Please design the seal that keeps grease in and dirt out of a steering ball joint. Heights are from the ball's centre.

Its base is a steel ring, 53.5 mm outside and 41.9 bore, with its upper face at 11.5. Inside that, the housing's 42 mm spigot rises to 13, with a 0.5 mm chamfer. The stud has a plain 15.2 mm land from 20.5 to 24.5, then tapers to 13 mm at 42. In service the steering arm's flat face sits at 25.5; before fitting there is no arm, and the seal must still grip the stud.

The stud spins freely and tilts 20° in use, 25° at its stop. A grease gun fills the joint from below, and surplus must escape without letting water in. Conditions are salt, mud and -30 to +70 °C. 100,000 a year.

Chloroprene rubber stands grease and weather, and is vulcanised straight onto the steel ring in the mould. The dome's wall is about 1.5 mm.

The free top stands at 35.5 mm, so the arm pushes it down 10 mm. That gives the dome slack for tilt and presses the top face's lips onto the arm. Two ribs of 13.3 mm bore then sit on the 15.2 mm land, 0.9 mm tight a side. Before fitting they grip the taper.

At the base, a bead bored 0.8 mm under the spigot is stretched over it by 0.8 / 41.2, or 2 percent. Nothing backs the bead outside, so it grips only by that stretch and by its foot, which is bonded to the ring. Whether it stays tight until the vent opens has to be tested.

Surplus grease leaves through a raised vent block, where a 1.3 mm slit is lanced in a skin 0.8 mm thick. It lies shut until pressure parts it. The opening pressure has to be tested.

The model, in FreeCAD:

```python
"""Boot."""

from math import radians, sqrt, tan
import FreeCAD as App
import Part
from FreeCAD import Vector

SHOULDER_Z = 8.5
CUP_FRONT = 13
SPIGOT_D = 42
RING_OD, RING_T, SKIN_T = 53.5, 3, 0.8
RING_FIT, BOOT_WALL, BOOT_SQUEEZE, COLLAR_T = 0.1, 1.5, 0.4, 4.5
RING_ID = SPIGOT_D - RING_FIT
BEAD_D, BOOT_D, BOOT_WIDEST, BOOT_BLEND, BOOT_DRAFT = 47.5, 44.6, 14.5, 1, 1
COLLAR_D, COLLAR_Z, BOOT_TOP, BOOT_BORE = 24, 33, 35.5, 14.5
FACE_RECESS_D, FACE_RECESS, FACE_LIP_D, FACE_LIP_W = 20.4, 0.7, 18.4, 1
RIB_ZS, RIB_W, RIB_BORE = (31.9, 33.8), 1.6, 13.3  # sealing ribs
VENT_ANGLE, VENT_R, VENT_Z, VENT_L, VENT_W, VENT_CORNER, VENT_D = 65, 17.3, 31, 4.6, 4.2, 0.3, 1.4
VENT_DEPTH, VENT_SKIN, VENT_POCKET_D = 1.5, 0.8, 2.4
SLIT_L, SLIT_W = 1.3, 0.1  # lanced through the vent's skin: it lies shut until grease pressure parts it
Z_AXIS = Vector(0, 0, 1)
VENT = App.Placement(Vector(), App.Rotation(Z_AXIS, VENT_ANGLE)) * App.Placement(
    Vector(VENT_R, 0, VENT_Z), App.Rotation()
)


def slope(angle):
    return tan(radians(angle))


def tangent_arc(start, tangent, end):
    """The arc from start to end that leaves start along the tangent."""
    chord = end - start
    along, across = Vector(tangent).normalize(), Vector(chord).normalize()
    middle = start + (along + across) * (chord.Length / (2 * (1 + along.dot(across))))
    return Part.Arc(start, middle, end).toShape()


def dome(start, end):
    """The dome's arc, which leaves its widest point at the draft angle."""
    return tangent_arc(start, Vector(-slope(BOOT_DRAFT), 0, 1), end)


def polyline(*points):
    """Straight lines through (radius, z) points."""
    return Part.makePolygon([Vector(r, 0, z) for r, z in points])


def revolved(pieces):
    """The solid that a closed profile sweeps about the Z axis."""
    return Part.Face(Part.Wire(pieces)).revolve(Vector(0, 0, 0), Z_AXIS, 360)


def rounded_rectangle(length, width, radius, z):
    x, y = length / 2 - radius, width / 2 - radius
    arcs = [
        Part.makeCircle(radius, Vector(cx, cy, z), Z_AXIS, 90 * i, 90 * (i + 1))
        for i, (cx, cy) in enumerate([(x, y), (-x, y), (-x, -y), (x, -y)])
    ]
    edges = []
    for arc, following in zip(arcs, arcs[1:] + arcs[:1]):
        edges += [arc, Part.makeLine(arc.valueAt(arc.LastParameter), following.valueAt(following.FirstParameter))]
    return Part.Wire(edges)


def boot_outside():
    """Flange, bead, dome, collar and vent block, as a solid."""
    flange, skin, face = SHOULDER_Z + RING_T, SHOULDER_Z + RING_T + SKIN_T, BOOT_TOP - FACE_RECESS
    widest, collar = Vector(BOOT_D / 2, 0, BOOT_WIDEST), Vector(COLLAR_D / 2, 0, COLLAR_Z)

    # blend between dome and collar
    circle = dome(widest, collar).Curve
    centre, radius = circle.Center, circle.Radius
    blend_r = COLLAR_D / 2 + BOOT_BLEND
    blend_z = centre.z + sqrt((radius + BOOT_BLEND) ** 2 - (blend_r - centre.x) ** 2)
    blend_start = centre + (Vector(blend_r, 0, blend_z) - centre) * (radius / (radius + BOOT_BLEND))
    blend_end = Vector(COLLAR_D / 2, 0, blend_z)

    bead_start = Vector(BEAD_D / 2, 0, BOOT_WIDEST - BOOT_BLEND)
    bead_end = Vector(BEAD_D / 2 - BOOT_BLEND, 0, BOOT_WIDEST)
    lip_outer = Vector((FACE_LIP_D + FACE_LIP_W) / 2, 0, face)
    lip_inner = Vector((FACE_LIP_D - FACE_LIP_W) / 2, 0, face)
    outside = revolved([
        dome(widest, blend_start),
        tangent_arc(blend_end, Vector(0, 0, -1), blend_start),
        polyline(
            (COLLAR_D / 2, blend_z),
            (COLLAR_D / 2, BOOT_TOP),
            (FACE_RECESS_D / 2, BOOT_TOP),
            (FACE_RECESS_D / 2, face),
            (lip_outer.x, face),
        ),
        tangent_arc(lip_outer, Z_AXIS, lip_inner),
        polyline(
            (lip_inner.x, face),
            (0, face),
            (0, flange),
            (RING_OD / 2, flange),
            (RING_OD / 2, skin),
            (BEAD_D / 2, skin),
            (BEAD_D / 2, bead_start.z),
        ),
        tangent_arc(bead_start, Z_AXIS, bead_end),
        Part.makeLine(bead_end, widest),
    ])

    depth = VENT_Z - BOOT_WIDEST - BOOT_WALL
    spread = depth * slope(BOOT_DRAFT)
    block = Part.makeLoft(
        [
            rounded_rectangle(VENT_L, VENT_W, VENT_CORNER, 0),
            rounded_rectangle(VENT_L + 2 * spread, VENT_W + 2 * spread, VENT_CORNER + spread, -depth),
        ],
        True,
        True,
    )
    block.Placement = VENT
    hole = Part.makeCylinder(VENT_D / 2, VENT_DEPTH, VENT.Base - Vector(0, 0, VENT_DEPTH))
    return outside.fuse(block).cut(hole)


def boot_room():
    """The inside: a bead that seals on the housing's spigot, the dome, two ribs that grip the stud, and the pocket under the vent."""
    flange, bead, face = SHOULDER_Z + RING_T, SPIGOT_D / 2 - BOOT_SQUEEZE, BOOT_TOP - FACE_RECESS
    widest, neck = (BOOT_D / 2 - BOOT_WALL, BOOT_WIDEST), (COLLAR_D / 2, BOOT_TOP - COLLAR_T)
    room = revolved([
        dome(Vector(widest[0], 0, widest[1]), Vector(neck[0], 0, neck[1])),
        polyline(
            neck,
            (BOOT_BORE / 2, neck[1]),
            (BOOT_BORE / 2, face),
            (0, face),
            (0, flange),
            (RING_ID / 2, flange),
            (bead, flange + BOOT_SQUEEZE),
            (bead, CUP_FRONT),
            widest,
        ),
    ])
    for z in RIB_ZS:
        room = room.cut(Part.makeTorus((RIB_BORE + RIB_W) / 2, RIB_W / 2, Vector(0, 0, z)))
    pocket = Part.makeCylinder(
        VENT_POCKET_D / 2,
        VENT_Z - VENT_DEPTH - VENT_SKIN - BOOT_WIDEST,
        Vector(VENT.Base.x, VENT.Base.y, BOOT_WIDEST),
    )
    return room.fuse(pocket)


slit = Part.makeBox(
    SLIT_L,
    SLIT_W,
    VENT_DEPTH + VENT_SKIN,
    VENT.Base - Vector(SLIT_L / 2, SLIT_W / 2, VENT_DEPTH + VENT_SKIN),
)

result = boot_outside().cut(boot_room()).cut(slit).removeSplitter()
Part.show(result)
```
